Face down on a massage table, the guest rests the head on a small cushion, and must breathe and see a screen below through it. The cushion lies on a flat plate 260 mm across, which can be cut open to suit; the bed's surface is 63 mm above this plate, and the bed's hollowed end comes as near as 158 mm to the cushion's centre. The plate tilts by up to 6° either way, about an axis that lies across the bed, under the cushion's centre and 21.5 mm below the plate's top. It bears 200 N, gets a 1.5 mm cover that is stretched over it, and 250 are needed a year.

The face needs support at forehead, cheeks and jaw, and none at eyes and mouth. So the cushion is a ring round a three-lobed opening: one lobe for the chin, 62 mm from the centre toward the feet, and two for the eyes, 60 mm to each side. Between the lobes the foam swells inward and carries the cheeks. At its narrowest the ring is 54 mm wide.

It is 297 mm across, 300 mm with its cover, and stays 8 mm clear of the bed while level. Tilted by 6° toward the bed, its upper edge reaches 154 mm from the centre, and 4 mm are left. Its height of 56.5 mm puts the covered face 5 mm below the bed's surface. A face of some 140 by 190 mm rests on only about 0.01 m² of the ring, as the opening takes over half of its oval. 200 N there is about 20 kPa on average, and more on the crown, so the foam must be of a grade that bears this without being crushed flat on the plate.

Polyurethane foam is moulded to this shape in one piece. Radii of 32.5 mm outside and 22.5 mm round the opening are kind to the skin and let the cover stretch without folds. The lower rim is rounded by 18.5 mm, and the mould parts just above it.

The part in CadQuery (millimetres):

```python
"""Face foam. Its underside, on the plate, lies at z = 439, as heights count from the floor; x = y = 0 is the cushion's centre, and -Y points to the feet."""

import cadquery as cq

COVER = 1.5
FACE_R = 150
FACE_Z = (439, 497)
FACE_LOBES = [(0, -62, 20), (60, 38, 22), (-60, 38, 22)]  # chin and eyes: x, y, radius; the eyes' radius serves all three, and the chin's is not used
SWELL = 12  # how far the cushion swells in between two lobes


def face_opening(plan, wall=0.0):
    """Three lobes, for chin and eyes, with the cushion swelling between them."""
    reach = FACE_LOBES[1][2] + wall
    sides = []
    for (x, y, _), (u, v, _) in zip(FACE_LOBES, FACE_LOBES[1:] + FACE_LOBES[:1]):
        a, b = cq.Vector(x, y), cq.Vector(u, v)
        chord = b - a
        middle = (a + b) * 0.5
        inward = cq.Vector(-chord.y, chord.x).normalized()
        radius = ((chord.Length / 2) ** 2 + SWELL**2) / (2 * SWELL)
        centre = middle + inward * (SWELL - radius)
        sides.append((
            a + (centre - a) * (reach / radius),
            middle + inward * (SWELL - reach),
            b + (centre - b) * (reach / radius),
        ))

    plan = plan.moveTo(sides[0][0].x, sides[0][0].y)
    for (_, apex, end), (following, _, _) in zip(sides, sides[1:] + sides[:1]):
        plan = plan.threePointArc(apex, end).tangentArcPoint(following, relative=False)
    return plan.close()


def face_body(wall=0.0):
    """wall: how far inside the cover's face."""
    bottom, top = FACE_Z[0] - COVER + wall, FACE_Z[1] - wall
    plan = cq.Workplane("XY", origin=(0, 0, bottom)).circle(FACE_R - wall)
    body = face_opening(plan, wall).extrude(top - bottom)

    # top: outer edge, then the opening's
    body = body.faces(">Z").edges(cq.selectors.RadiusNthSelector(-1)).fillet(34 - wall)
    body = body.faces(">Z").edges().filter(lambda e: e.Length() < 2 * FACE_R).fillet(24 - wall)

    # underside: outer edge only
    return body.faces("<Z").edges(cq.selectors.RadiusNthSelector(-1)).fillet(20 - wall)


result = face_body(COVER)
```
